Between a robot's body and each of its six legs sits a flat force sensor, and this part carries the leg's first joint module on it. Take the module's axis, pointing outward, with zero at the middle of its mounting pad: the pad is a flat 33 mm above the axis, 34 mm wide and 18 mm long, with four M3 threads 26 mm across by 11 mm along, and a 3.5 mm loom enters at its middle. The module is 64 mm across and its finned, warm rear end reaches to −50 mm, with four screw heads beside the fins to −50.5 mm; the sensor's face is at −54.5 mm, 65 mm across, with eight M3 threads on a 45 mm circle. At every step the foot pushes up with 145 N, 242 mm outward of zero, and at rare moments 328 mm outward. Six a year.

The pad sits on the module's side and the sensor behind its end, so the part must reach round the module while carrying up to 145 N × 0.328 m = 48 Nm at the pad and 145 N × (0.328 + 0.0545) m = 55 Nm at the sensor. I mill it from 7075-T6.

- **Cup:** 70 mm outside and 65 mm inside, 0.5 mm clear of the module. The 3.5 mm floor takes eight countersunk M3, whose heads stay clear of the fins.
- **Strap:** 6 mm thick over the pad, with side cheeks running down into a 14 mm wide ring. The cheeks make the section 21 mm deep, far stiffer than a flat strap.
- **Strap root:** radius 10 mm. A sharp corner here would concentrate stress at each step. With the radius I estimate 150 MPa at worst, still to be tested.
- **Windows:** two, 44 × 27 mm, let air reach the warm cap. They are cut from the same sides as the root radius.
- **Loom:** an 8 mm hole in the strap takes a grommet.

The part in CadQuery (millimetres):

```python
"""Hip cage."""

import math
import cadquery as cq

CLEAR = {2.5: 2.9, 3: 3.4, 4: 4.5, 5: 5.5, 6: 6.6, 8: 9}
SINK_D = 6.8  # takes ISO 10642 M3

PAD_X = 33
PAD_HALF = 9
LOOM_ENTRY = 0.6
GROMMET_D = 8
PAD_SCREWS = (11, 26)  # along and across the module
CAGE_D, CAGE_BORE, CAGE_INSIDE, CAGE_REAR, CAGE_RING, CAGE_CENTRE = 70, 65, -51, -54.5, (-21, -7), 28
STRAP_X, STRAP_W, STRAP_NOTCH_W, STRAP_NOTCH_R, STRAP_FROM = 39, 38, 41, 3.2, 18
STRAP_ROOT_R = 10  # where the strap runs into the ring
CAGE_WINDOW, CAGE_WINDOW_W, CAGE_WINDOW_R = (-48, CAGE_RING[0]), 44, 5.5
FORCE_RIM_R, FORCE_RIM_COUNT, FORCE_RIM_START = 22.5, 8, 22.5


def above(z):
    return cq.Workplane("XY", origin=(0, 0, z))


def beside(x):
    """A face at x that looks along x; its x is the piece's z."""
    return cq.Workplane(cq.Plane((x, 0, 0), (0, 0, 1), (1, 0, 0)))


def block(x0, x1, y0, y1, z0, z1):
    return cq.Workplane("XY", origin=(x0, y0, z0)).box(x1 - x0, y1 - y0, z1 - z0, centered=False)


def cage_body():
    """A round cage that runs out along two tangents into the flat strap."""
    r, corner = CAGE_D / 2, (STRAP_X, STRAP_W / 2)
    a = math.atan2(corner[1], corner[0]) + math.acos(r / math.hypot(*corner))
    touch = (r * math.cos(a), r * math.sin(a))
    return (
        above(CAGE_REAR)
        .moveTo(*touch)
        .threePointArc((-r, 0), (touch[0], -touch[1]))
        .lineTo(corner[0], -corner[1])
        .lineTo(*corner)
        .close()
        .extrude(PAD_HALF - CAGE_REAR)
        .edges("|Z and >X")
        .fillet(4)
    )


strap_notch = (
    block(0, PAD_X, -STRAP_NOTCH_W / 2, STRAP_NOTCH_W / 2, -PAD_HALF, PAD_HALF)
    .edges("|Z")
    .fillet(STRAP_NOTCH_R)
)
strap_root = (
    block(STRAP_FROM - 3 * STRAP_ROOT_R, STRAP_FROM, -CAGE_D, CAGE_D, CAGE_RING[1], PAD_HALF + STRAP_ROOT_R)
    .edges("|Y")
    .fillet(STRAP_ROOT_R)
)
cage_window = (
    block(-CAGE_WINDOW_W / 2, CAGE_WINDOW_W / 2, -CAGE_D, CAGE_D, *CAGE_WINDOW)
    .edges("|Y")
    .fillet(CAGE_WINDOW_R)
)

cage = (
    cage_body()
    .cut(above(CAGE_INSIDE).circle(CAGE_BORE / 2).extrude(PAD_HALF - CAGE_INSIDE))
    .cut(above(CAGE_REAR).circle(CAGE_CENTRE / 2).extrude(CAGE_INSIDE - CAGE_REAR))
    .cut(strap_notch)
    .cut(block(-CAGE_D, STRAP_FROM - STRAP_ROOT_R, -CAGE_D, CAGE_D, CAGE_RING[1], PAD_HALF))
    .cut(strap_root)
    .cut(cage_window)
)

# sensor screws, pad screws and the loom's grommet
cage = (
    cage.copyWorkplane(above(CAGE_INSIDE))
    .polarArray(FORCE_RIM_R, FORCE_RIM_START, 360, FORCE_RIM_COUNT)
    .cskHole(CLEAR[3], SINK_D + 0.08, 90, depth=CAGE_INSIDE - CAGE_REAR)
    .copyWorkplane(beside(STRAP_X))
    .rarray(*PAD_SCREWS, 2, 2)
    .hole(CLEAR[3], STRAP_X - PAD_X)
    .copyWorkplane(beside(STRAP_X))
    .pushPoints([(LOOM_ENTRY, 0)])
    .hole(GROMMET_D, STRAP_X - PAD_X)
)

result = cage
```
